The upper half of a universal joint hangs on a gearbox shaft of Ø16, 28 mm long, with a 5 × 5 × 16 key and an M5 thread in its end; the shaft's shoulder sits 58 mm above the centre of the joint's cross. The cross is 27.9 mm wide with Ø8 pins, which turn in plastic bushes of Ø10 with 1 mm flanges, and the opposite fork, 44 mm across and ending 8 mm past its pins, tilts up to 43°. It must pass 7 N m without play at the key, hold a 2 kN pull along the shaft and turn inside a Ø68 bore; 60 a year.

The hub is round and the fork is not, so the yoke is turned from 6061 bar and then milled. The fork is 44 mm across with a 30 mm gap. Two bush flanges leave 28 mm for the 27.9 mm cross. At a 37 mm span 7 N m is 190 N an eye, and a 2 kN pull adds 1 kN, so 3 mm of metal round each bush is enough.

The fork is milled to 16 mm thick up to 25 mm above the pins. At 43° the opposite eyes rise to about 21 mm, so they pass beneath the hub.

The bore is 15.98 mm, a light press on the shaft, and a Ø22 groove below the keyway gives the broach's chips room. A press fit alone shouldn't carry 2 kN, so an M5 screw from inside the fork draws the yoke up to the shaft's shoulder, through a 5.5 mm web.

The part in build123d (millimetres):

```python
"""Input yoke."""

import math
from build123d import *

LEAD = 0.5  # lead-in chamfer
PRESS = 0.02  # the bore is so much smaller than the gearbox shaft
CLEAR = {5: 5.5, 6: 6.6, 8: 9, 10: 11}
COUNTERBORE = {5: 10, 6: 11}
RISER_H = 40
ROT_SHAFT = 16
ROT_SHOULDER = 24
ROT_SHAFT_L = 28
UPPER_CROSS = 42
FORK_D, FORK_T, FORK_GAP, FORK_ARCH, FORK_END = 44, 16, 30, 8, 25
BUSH_D = 10
BUSH_PRESS = 0.03
INPUT_HUB_D = 32
INPUT_KEY = (5, 16, 3, 2.3)
KEYWAY_END = 36
CHIP_ROOM = (22, 4)
INPUT_SCREW_SEAT = 24  # an end screw from inside the fork draws the yoke up to the shaft's shoulder
INPUT_TOP = UPPER_CROSS + RISER_H - ROT_SHOULDER
INPUT_BORE_END = INPUT_TOP - ROT_SHAFT_L - 0.5


def face_at(point, normal):
    return Plane(origin=point, z_dir=normal).location


def turned(*outline):
    """A body of revolution about z from (radius, z) corners; a third number is the radius of the arc that leads there."""
    with BuildPart(mode=Mode.PRIVATE) as body:
        with BuildSketch(Plane.XZ):
            with BuildLine():
                for a, b in zip(outline, outline[1:] + outline[:1]):
                    RadiusArc(a[:2], b[:2], b[2]) if len(b) > 2 else Line(a[:2], b[:2])
            make_face()
        revolve(axis=Axis.Z)
    return body.part


def cut(tool, *places):
    with Locations(*(places or [(0, 0, 0)])):
        add(tool, mode=Mode.SUBTRACT)


def dome(d):
    """The fork's turned outside, as (radius, z) up to a shank of diameter d."""
    r = FORK_D / 2
    return [(r, -FORK_T / 2), (r, FORK_ARCH), (d / 2, FORK_ARCH + math.sqrt(r * r - d * d / 4), -r)]


def yoke(profile):
    """A fork with its pin along x, on a turned shank that points to +z."""
    with BuildPart(mode=Mode.PRIVATE) as fork:
        add(turned((0, -FORK_T / 2), *profile, (0, profile[-1][1])))
        with BuildSketch(Plane.YZ):  # two flats and the round tips
            with Locations((0, FORK_END)):
                Rectangle(2 * FORK_D, 2 * FORK_D, align=(Align.CENTER, Align.MAX))
            with Locations((0, FORK_END)):
                SlotCenterToCenter(2 * FORK_END, FORK_T, rotation=90, mode=Mode.SUBTRACT)
        extrude(amount=FORK_D, both=True, mode=Mode.SUBTRACT)
        with BuildSketch(Plane.XZ):  # arch
            with Locations((0, FORK_ARCH - FORK_GAP / 2)):
                SlotCenterToCenter(FORK_GAP, FORK_GAP, rotation=90)
        extrude(amount=FORK_D, both=True, mode=Mode.SUBTRACT)
        Cylinder((BUSH_D - BUSH_PRESS) / 2, 2 * FORK_D, rotation=(0, 90, 0), mode=Mode.SUBTRACT)
    return fork.part


def input_profile():
    r = INPUT_HUB_D / 2
    return dome(INPUT_HUB_D) + [(r, INPUT_TOP - LEAD), (r - LEAD, INPUT_TOP)]


r, room = (ROT_SHAFT - PRESS) / 2, CHIP_ROOM[0] / 2
with BuildPart() as part:
    add(yoke(input_profile()))
    cut(turned((0, INPUT_TOP), (r + LEAD, INPUT_TOP), (r, INPUT_TOP - LEAD), (r, KEYWAY_END), (room, KEYWAY_END), (room, KEYWAY_END - CHIP_ROOM[1]), (r, KEYWAY_END - CHIP_ROOM[1]),
               (r, INPUT_BORE_END), (0, INPUT_BORE_END)))
    with Locations((0, 0, KEYWAY_END)):
        Box(ROT_SHAFT / 2 + INPUT_KEY[3], INPUT_KEY[0], INPUT_TOP - KEYWAY_END, align=(Align.MIN, Align.CENTER, Align.MIN), mode=Mode.SUBTRACT)
    with Locations(face_at((0, 0, 0), (0, 0, -1))):
        CounterBoreHole(CLEAR[5] / 2, COUNTERBORE[5] / 2, INPUT_SCREW_SEAT, INPUT_BORE_END)

result = part.part
```
